Each front wheel of the delivery robot rolls sideways on small rollers round its rim. Design the tread of one roller; with 72 in a robot we need 1,440 a year.

The wheel's rolling circle has a radius of 104 mm. Eighteen rollers lie in each of two rows, with their axes tangent at a radius of 94 mm, and the rows are staggered by half a pitch. Together they must leave no gap in the circle.

Your tread sits on a nylon core 19 mm long: 9 mm in diameter in the middle, 8.6 mm at the ends, with a rib 12 mm in diameter and 3 mm wide at mid-length. The core's end faces take the thrust and must stand free. The roller turns in a window of 21.4 x 20 mm. A wheel carries 115 N rolling and up to 1.3 kN on landing, on wet and gritty paving.

At 1,440 a year a mould is justified, so the TPU tread is injected straight over the core. TPU grips wet paving and resists grit. The core's rib locks the tread endways.

The outline is the wheel's own circle: 20 mm in diameter in the middle and 19.2 mm at the ends. A plain cylinder would touch the ground along its length only at one angle, and the wheel would thump.

The length comes from two demands. The core must stand proud, so I stop the tread 0.4 mm short at each end, at 18.2 mm. That covers 2 x asin(9.1 / 104) = 10.04° of the rim, and 36 rollers need 10° each, so the circle just closes. The window leaves 0.7 mm beside the tread. There is 5.3 to 5.5 mm of TPU over the core and 4 mm over the rib, enough to cushion small stones.

The model, in build123d:

```python
"""Omni roller."""

import functools
import math
from build123d import *

OMNI_R = 104
ROLLER_D = 20
ROLLER_L = 19
CORE_R, CORE_END_R, CORE_RIB, CORE_PROUD = 4.5, 4.3, (6, 3), 0.4  # the rib: radius, width; the core's ends stand proud and take the thrust
PIN_R, TREAD_L = OMNI_R - ROLLER_D / 2, ROLLER_L - 2 * CORE_PROUD
part = functools.cache


def outline(corners, grow=0):
    """A sketch through (x, y, radius) corners, grown by so much all round."""
    with BuildSketch() as sketch:
        points = [c[:2] for c in corners]
        turning = sum(a[0] * b[1] - a[1] * b[0] for a, b in zip(points, points[1:] + points[:1]))
        Polygon(*(points if turning > 0 else points[::-1]), align=None)
        for x, y, *radius in corners:
            if any(radius):
                fillet(sketch.vertices().sort_by_distance((x, y, 0))[0], radius[0])
        if grow:
            offset(amount=grow)
    return sketch.sketch


def section(outer, inner=()):
    """Half the section of a round piece, from its outer and inner lines."""
    return Plane.XZ * outline([*outer, *inner[::-1]])


ROLLER_END_R = round(math.sqrt(OMNI_R ** 2 - (TREAD_L / 2) ** 2) - PIN_R, 2)
CORE_HALF = [(CORE_END_R, ROLLER_L / 2), (CORE_R, CORE_RIB[1] / 2), (CORE_RIB[0], CORE_RIB[1] / 2)]


@part
def core_body():
    with BuildPart() as body:
        revolve(section([(0, ROLLER_L / 2), *CORE_HALF], [(0, -ROLLER_L / 2), *[(r, -z) for r, z in CORE_HALF]]), Axis.Z)
    return body.part


@part
def make_omni_roller():
    """A barrel whose outline is the wheel's own circle, moulded over its core."""
    with BuildPart() as roller:
        with BuildSketch(Plane.XZ):
            with BuildLine():
                ThreePointArc((ROLLER_END_R, -TREAD_L / 2), (ROLLER_D / 2, 0), (ROLLER_END_R, TREAD_L / 2))
                Polyline((ROLLER_END_R, TREAD_L / 2), (0, TREAD_L / 2), (0, -TREAD_L / 2), (ROLLER_END_R, -TREAD_L / 2))
            make_face()
        revolve(axis=Axis.Z)
        add(core_body(), mode=Mode.SUBTRACT)
    return roller.part


result = make_omni_roller()
```
